We need a black lid for the back of a robot's wrist joint. It protects a circuit board and comes off for service. Datum: on the joint's axis at the foot of the wrist's dome, Z outward, -X toward the wrist's other barrel.

The lid completes the wrist's outer shape, a rounded corner between two barrels of radius 29 mm whose axes cross at the datum. Its skin lies at z = 29 over the middle. The housing's rim lies at z = 4 for x above 0, then climbs through (-16, 6) and (-30, 15) toward (-40, 34). A foam strip 3 mm thick sits on it, to be squeezed to 2 mm. Just inside the rim is a bore of 51.5 mm, 3 mm deep, for locating. It has a wall only for x above about -5; beyond that the housing opens toward the other barrel, between side walls 25 mm from the axis.

Three standoffs with M2 threads end at z = 15.7, on a 38 mm circle at 60°, 180° and 300°. Plugs on the board reach z = 16.3.

It must take knocks from the side and keep out dust and splashes. 400 a year.

The double-curved skin, thin wall and inner bosses call for injection moulding; PC-ABS takes knocks and needs no paint.

- The wall is 2 mm, which leaves the inside of the dome at z = 27 in the middle, and further out clears the plugs by about 3 mm along Z and 2 mm at the nearest point.
- The edge follows the housing's rim at a distance of 2 mm, which grows to 2.3 mm where the rim climbs. When the bosses sit on the standoffs, the foam is squeezed by 1 mm, whatever the screw torque, but on the climb by only about 0.7 mm, which misses the 2 mm asked for. Before the lid is made, its edge must be redrawn at an even 2 mm, measured square to the rim.
- Each boss has a 1.6 mm floor under the screw head and a 4.3 mm well for it, with 1.2 mm of wall. The wells have 1° of draft.
- Three M2 screws alone would take every sideways knock. Ribs 1.4 mm thick therefore reach 2.5 mm past the housing's rim into the bore, in rows of three at ±25° and ±110°. They have about 0.2 mm of play, so they do not hinder fitting. A single rib that hung free of the skin for some 9 mm would yield at little more than 10 N. These are 3 mm deep toward the axis and 2 mm apart, and run out to the skin from the lid's edge upward. From there to the middle of their hold in the bore is 3.9 mm at most, so at 55 MPa each takes 1.4 × 3² / 6 × 55 / 3.9 = 30 N, and a row about 90 N.
- At ±110° the bore has no wall yet: it ends at the nearest rib of each row, and the other two would stand about 1 mm and 2.4 mm clear of the housing. The wrist's designer is therefore asked to thicken the housing's wall inward there, by up to 4 mm, so that the bore cuts it over a width of 12 mm. Without that, only the rows at ±25° bear in full, and one rib of each other row. A knock toward the other barrel meets only the rows at ±110°, and on a slant: they hold 2 × 90 × cos 70°, about 60 N, but the lid moves by about half a millimetre before they bear, and until then the screws and standoffs take it.

The part in FreeCAD (millimetres); the model still has the uneven edge:

```python
"""Wrist cap, drawn in the wrist's own frame: from the same origin, the brief's Z is X here, its X is Z and its Y is -Y."""

import math
import FreeCAD as App
import Part
from FreeCAD import Vector

CLEARANCE = {2: 2.4, 2.5: 2.9, 3: 3.4, 4: 4.5, 5: 5.5}

# The small module. Z runs from the mounting face on the output bearing back to the drive board.
GEAR = (38, 1.5, 18)  # ring gear: spigot's diameter, spigot's height, rear face
STATOR = (38, 24, 8, 2)  # outside, inside, stack, end winding
BEARING = (15, 21, 4)  # rotor bearings: bore, outside, width
POSTS = (38, 2, 11, 4)  # board posts: circle, thread, height, height above the board
BOARD = (43, 1.2)  # diameter, thickness

cup_end = GEAR[2] + GEAR[1]
front_bearing = cup_end + 1.5
winding_floor = front_bearing + BEARING[2]
stack_front = winding_floor + 0.5 + STATOR[3]
stack_back = stack_front + STATOR[2]
rear_bearing = stack_back + STATOR[3] + 0.5
bearing_back = rear_bearing + BEARING[2]
post_foot = bearing_back + 1.5
board_front = post_foot + POSTS[2]
board_back = board_front + BOARD[1]
cap_seat = board_back + POSTS[3]

POST_ANGLES = (30, 150, 270)

# The domed barrels of the link; lengths count from the centre of the dome.
BARREL_5 = (29, 23, 46.5, 40, 41)  # radius, dome, seam, crotch, lean
BARREL_6 = (29, 26, 86.5, 41, 41)
DOME = BARREL_5[1]
MOUNT = 44  # the module's mounting face
CAP_EDGE = ((40, 4), (0, 4), (-16, 6), (-30, 15), (-40, 34))  # the cap's edge, seen from the side: (across, along)
PILOT = 51.5  # the bore under the rim that centres the cap
CLOCK = -90  # turns the module's sockets toward the other barrel
DOME_FULLNESS = 2.4  # 2 would be an ellipse
CAP_WALL, CAP_GAP, CAP_FLOOR, CAP_DRAFT = 2, 2, 1.6, 1
CAP_RIB, CAP_RIB_ANGLES, CAP_RIB_PLAY = (3, 1.4, 2.5), (-110, -25, 25, 110), 0.15  # ribs reach into the pilot: width, thickness, depth
CAP_RIB_ROW = (3, 2)  # at each angle stands a row of them: count, gap

PLANE = App.Placement(Vector(0, 0, 0), App.Rotation(Vector(1, 0, 1), 180))  # of barrel 5


def polar(radius, angle):
    return radius * math.cos(math.radians(angle)), radius * math.sin(math.radians(angle))


def spots(circle, angles):
    return [polar(circle / 2, angle) for angle in angles]


def turn_z(angle):
    return App.Rotation(Vector(0, 0, 1), angle)


def placed(shape, placement):
    return shape.transformed(placement.toMatrix())


RAILS = 48
TURNS = [math.tau * (i / RAILS + 0.5) for i in range(RAILS)]


def barrel_sections(radius, dome, seam, crotch, lean):
    """Sections of a domed barrel on Z: they fan from its seam to a slanted one that faces -X."""
    def rim(start, way):
        (x, y, z), (i, j, k), low, high = start, way, 0, 200 / way.Length
        for _ in range(26):
            t = (low + high) / 2
            across = math.hypot(x + i * t, y + j * t) / radius
            low, high = (t, high) if across ** DOME_FULLNESS + (max(z + k * t, 0) / dome) ** DOME_FULLNESS < 1 else (low, t)
        return start + way * t

    sections = []
    for step in range(11):
        angle = math.radians(lean * step / 10)
        foot, slant = Vector(1 - radius, 0, -seam + (seam - crotch) * step / 10), Vector(math.cos(angle), 0, math.sin(angle))
        a, b = rim(foot, slant), rim(foot, slant * -1)
        sections.append([rim((a + b) * 0.5, (a - b) * (0.5 * math.cos(t)) + Vector(0, radius * math.sin(t), 0)) for t in TURNS])
    return sections


def facing(sections, plane):
    """A barrel's sections on another plane, running round the other way so that they meet the first barrel's."""
    return [[plane.multVec(section[-i % RAILS]) for i in range(RAILS)] for section in sections]


def evenly(curves, steps):
    """Points at even distances along a run of curves, with both its ends."""
    lengths = [curve.length() for curve in curves]
    points = [curves[0].StartPoint]
    for k in range(1, steps):
        distance, run = sum(lengths) * k / steps, 0
        while run < len(curves) - 1 and distance > lengths[run]:
            distance -= lengths[run]
            run += 1
        curve = curves[run]
        points.append(curve.value(curve.parameterAtDistance(distance, curve.FirstParameter)))
    return points + [curves[-1].EndPoint]


def faired(first, second, steps=48):
    """Sections of one smooth body through two runs of sections, with a tangent blend between their last ones."""
    rails = []
    for one, other in zip(zip(*first), zip(*second)):
        a, b = Part.BSplineCurve(), Part.BSplineCurve()
        a.interpolate(list(one))
        b.interpolate(list(other[::-1]))
        start, leave = a.getD1(a.LastParameter)
        end, arrive = b.getD1(b.FirstParameter)
        span = (end - start).Length
        blend = Part.BezierCurve()
        blend.setPoles([start, start + leave.normalize() * (span / 3), end - arrive.normalize() * (span / 3), end])
        rails.append(evenly([a, blend, b], steps))
    return [list(section) for section in zip(*rails)]


def inset(sections, wall):
    """The sections of the room behind an even wall; it stands 1 out of both ends."""
    rooms = []
    for before, section, after in zip(sections[:1] + sections, sections, sections[1:] + sections[-1:]):
        centre = sum(section, Vector()) * (1 / RAILS)
        if section is before or section is after:
            axis = (section[1] - section[0]).cross(section[2] - section[1]).normalize()
            outward = axis * math.copysign(1, axis.dot(section[0] * 2 - before[0] - after[0]))
            rooms.append([p + (centre - p).normalize() * wall + outward for p in section])
            continue
        normals = [(section[(i + 1) % RAILS] - section[i - 1]).cross(after[i] - before[i]).normalize() for i in range(RAILS)]
        inward = math.copysign(wall, sum(normal.dot(centre - p) for normal, p in zip(normals, section)))
        rooms.append([p + normal * inward for p, normal in zip(section, normals)])
    return rooms


def clamped_spline(points, start, end):
    """A cubic spline with its points at the parameters 0, 1, 2... and the given derivatives at its ends."""
    last = len(points) - 1
    factors, ways = [0.0], [start]
    for k in range(1, last):
        factors.append(1 / (4 - factors[-1]))
        ways.append(((points[k + 1] - points[k - 1]) * 3 - ways[-1]) * factors[-1])
    ways.append(end)
    for k in range(last - 1, 0, -1):
        ways[k] = ways[k] - ways[k + 1] * factors[k]

    poles = [points[0], points[0] + start * (1 / 3)]
    for k in range(1, last):
        poles.append((points[k] + ways[k] * (1 / 3)) * 2 - points[k + 1] + ways[k + 1] * (1 / 3))
    poles += [points[last] - end * (1 / 3), points[last]]
    curve = Part.BSplineCurve()
    curve.buildFromPolesMultsKnots(poles, [4] + [1] * (last - 1) + [4], [float(k) for k in range(last + 1)], False, 3)
    return curve


def lofted(sections, wall):
    def arc(p, i):
        start = p[i + 1] * 0.51 - p[i] * 0.02 - p[i - 1] * 0.49
        end = (p[i + third + 1] - p[i + third - 1]) * 0.5
        return clamped_spline(p[i:i + third + 1], start, end).toShape()

    third = RAILS // 3
    wires = [Part.Wire([arc(section * 2, i) for i in range(0, RAILS, third)]) for section in (inset(sections, wall) if wall else sections)]
    return Part.makeLoft(wires, True, False, False, 8)


WRIST_SECTIONS = faired(barrel_sections(*BARREL_6), facing(barrel_sections(*BARREL_5), PLANE))


def wrist_skin(wall=0.0):
    return lofted(WRIST_SECTIONS, wall)


def cap_space(edge, plane, lift=0.0):
    """All that lies on the cap's side of its edge."""
    points = [Vector(x + lift * k / len(edge), -55, z + lift) for k, (x, z) in enumerate(edge)]
    curve = Part.BSplineCurve()
    curve.interpolate(Points=points[1:], InitialTangent=Vector(-1, 0, 0), FinalTangent=points[-1] - points[-2])
    rest = Part.makePolygon([points[-1], Vector(points[-1].x, -55, 60), Vector(points[0].x, -55, 60), points[0]])
    outline = Part.Wire([Part.LineSegment(points[0], points[1]).toShape(), curve.toShape()] + rest.Edges)
    return placed(Part.Face(outline).extrude(Vector(0, 110, 0)), plane)


def cap_posts():
    """The places of the posts that a cap is screwed to."""
    plane = PLANE * App.Placement(Vector(0, 0, cap_seat - MOUNT), turn_z(CLOCK))
    return [plane * App.Placement(Vector(x, y, 0), App.Rotation()) for x, y in spots(POSTS[0], POST_ANGLES)]


def cap_bosses(posts, thread):
    """For each screw its boss, and the well and hole in it."""
    height = 30
    well, grow = thread + 0.15, height * math.tan(math.radians(CAP_DRAFT))
    boss = Part.makeCone(well + 1.2, well + 1.2 + grow, height)
    hole = Part.makeCone(CLEARANCE[thread] / 2 - 0.05, CLEARANCE[thread] / 2, CAP_FLOOR + 0.5, Vector(0, 0, -0.5))
    hole = hole.fuse(Part.makeCone(well, well + grow, height + 1 - CAP_FLOOR, Vector(0, 0, CAP_FLOOR)))
    return [[placed(shape, post) for post in posts] for shape in (boss, hole)]


def cap_ribs():
    """They reach from the dome past the rim into the pilot, which takes a knock from the side. Here they run out through the skin; cap_plug() bounds them below the cap's edge."""
    (width, thick, depth), (count, gap), r = CAP_RIB, CAP_RIB_ROW, PILOT / 2 - CAP_RIB_PLAY
    foot, height = CAP_EDGE[0][1] - depth - 1, DOME + 6

    def outline(grow, z):
        x0, x1, y = r - 0.05 - width - grow, r - 0.05 + 8 + grow, thick / 2 + grow
        return Part.makePolygon([Vector(x0, -y, z), Vector(x1, -y, z), Vector(x1, y, z), Vector(x0, y, z), Vector(x0, -y, z)])

    rib = Part.makeLoft([outline(0, foot), outline(height * math.tan(math.radians(CAP_DRAFT / 2)), foot + height)], True, True)
    turns = [math.degrees((thick + gap) / r) * (k - (count - 1) / 2) for k in range(count)]
    return [placed(rib, PLANE * App.Placement(Vector(0, 0, 0), turn_z(angle + turn))) for angle in CAP_RIB_ANGLES for turn in turns]


def cap_plug():
    """It fills the pilot but for the ribs' play; of what lies below the cap's edge, only the ribs are left."""
    r, foot, head = PILOT / 2 - CAP_RIB_PLAY - 0.05, CAP_EDGE[0][1] - CAP_RIB[2], CAP_EDGE[0][1] + CAP_GAP + 4
    grow = (head - foot) * math.tan(math.radians(CAP_DRAFT / 2))
    return placed(Part.makeCone(r, r + grow, head - foot, Vector(0, 0, foot)), PLANE)


def cap(skin, space, posts, thread, ribs, plugs):
    bosses, holes = cap_bosses(posts, thread)
    stubs = [placed(Part.makeCylinder(thread + 2, 13, Vector(0, 0, -1)), post) for post in posts]
    room = skin(CAP_WALL).cut(bosses + ribs)
    part = skin().common(space.fuse(stubs + plugs))
    return part.cut(room).cut(holes).removeSplitter()


result = cap(wrist_skin, cap_space(CAP_EDGE, PLANE, CAP_GAP), cap_posts(), POSTS[1], cap_ribs(), [cap_plug()])
Part.show(result)
```
